When a small walking robot stubs its left foot, a coloured strip should take the scratches, not the white shell. 3,000 a year.

Datum: the floor under the ankle; x forward, y outward.

- The shell's wall at 10.5 mm above the floor: the inner flank runs straight forward at y = −27.9 to a corner at x = 75.8 (radius 9). The front runs to a corner at (73.9, 32.1) (radius 15). From there the outer flank runs back, spreading outward by 12°.
- The wall leans in by 3° as it rises. Above 16.7 mm the outer flank bevels away.
- The other foot's shell can come within 7 mm of the inner flank, and wears the same strip, mirrored.
- It must stay on when the foot kicks a chair leg, and needs no tools to fit.

ABS suits this strip: it moulds in a bright colour right through, so scratches don't show white, and it glues well.

The strip is 9.5 mm high, from 6 to 15.5 mm above the floor. Its inner face copies the shell's wall, with the same corners and the same 3° lean, and leaves 0.03 mm for glue. It is about 1.4 mm thick, so the shell behind it takes the blow. At the strip's lower edge the wall lies 4.5 × tan 3° = 0.24 mm further out than at 10.5 mm, and the strips of both feet still leave 7 − 2 × (0.24 + 1.4) = 3.7 mm between them.

It wraps round both front corners. On the inner side it ends at x = 64, just behind the corner. On the outer side it runs back to x = 46, because the foot spreads there and that flank meets obstacles too. Having hold of both corners, the strip centres itself on the shell and can't slide sideways, so it needs no pegs or holes for that. The glue only has to keep it from coming off forward or upward.

The wall alone doesn't set its height: with a lean of 3°, a strip that sits 1 mm too high is only 0.05 mm looser, and nobody feels that. So the strip reaches down to the sole, whose upper edge lies 6 mm above the floor and 0.9 mm outside the shell's wall. The strip stands on that edge all along, and is pushed on over it from the front. Glue goes on the shell only, so that the sole still comes off.

The part in FreeCAD (millimetres):

```python
"""Left toe bumper."""

import math
import FreeCAD as App
import Part
from FreeCAD import Vector

DRAFT = 0.7
FOOT_PLAN = [(77, -29, 10), (75, 33, 16), (-28, 55, 22), (-58, 39, 10), (-58, -29.5, 10)]  # with the legs upright, 5 mm stay between the soles
SOLE_TOP = 6
SOLE_RIM = 0.8
FOOT_DRAFT = 3
BUMPER_Z, BUMPER_T, BUMPER_EDGE = (SOLE_TOP, 15.5), 1.4, [(64, -45), (64, 0), (46, 20), (46, 60), (90, 60), (90, -45)]


def outline(corners, z, inset):
    """A closed line at height z through corners (x, y) or (x, y, radius), set in by inset."""
    points = [Vector(c[0], c[1], z) for c in corners]
    way = math.copysign(1, sum(a.cross(b).z for a, b in zip(points, points[1:] + points[:1])))
    bends = []
    for k, corner in enumerate(corners):
        into = (points[k] - points[k - 1]).normalize()
        out = (points[(k + 1) % len(points)] - points[k]).normalize()
        turn = math.atan2(into.cross(out).z, into.dot(out))
        tip = points[k] + Vector(0, 0, way).cross(into + out) * (inset / (1 + into.dot(out)))
        if len(corner) > 2:
            radius = max(corner[2] - inset * way * math.copysign(1, turn), 0.3)
            reach = radius * math.tan(abs(turn) / 2)
            middle = tip + (out - into).normalize() * (radius * (1 / math.cos(turn / 2) - 1))
            bends.append((tip - into * reach, middle, tip + out * reach))
        else:
            bends.append((tip,))
    edges = []
    for bend, after in zip(bends, bends[1:] + bends[:1]):
        if len(bend) > 1:
            edges.append(Part.Arc(*bend).toShape())
        edges.append(Part.LineSegment(bend[-1], after[0]).toShape())
    return Part.Wire(edges)


def prism(corners, z0, z1, inset, draft):
    """The outline drawn from z0 to z1, narrowing that way by the draft."""
    lean = abs(z1 - z0) * math.tan(math.radians(draft))
    return Part.makeLoft([outline(corners, z0, inset), outline(corners, z1, inset + lean)], True, True)


def bumper_wall(out):
    """The foot's wall at the height of the bumper, grown by out."""
    lean = (BUMPER_Z[0] - SOLE_TOP + 2) * math.tan(math.radians(FOOT_DRAFT))
    return prism(FOOT_PLAN, *BUMPER_Z, SOLE_RIM + lean - out, FOOT_DRAFT)


def make_toe_bumper():
    """It stands on the sole's upper edge, which sets its height."""
    bumper = bumper_wall(BUMPER_T).cut(bumper_wall(0.03))
    bumper = bumper.common(prism(BUMPER_EDGE, BUMPER_Z[0] - 1, BUMPER_Z[1] + 1, 0, DRAFT))
    return bumper.removeSplitter()


result = make_toe_bumper()
Part.show(result)
```
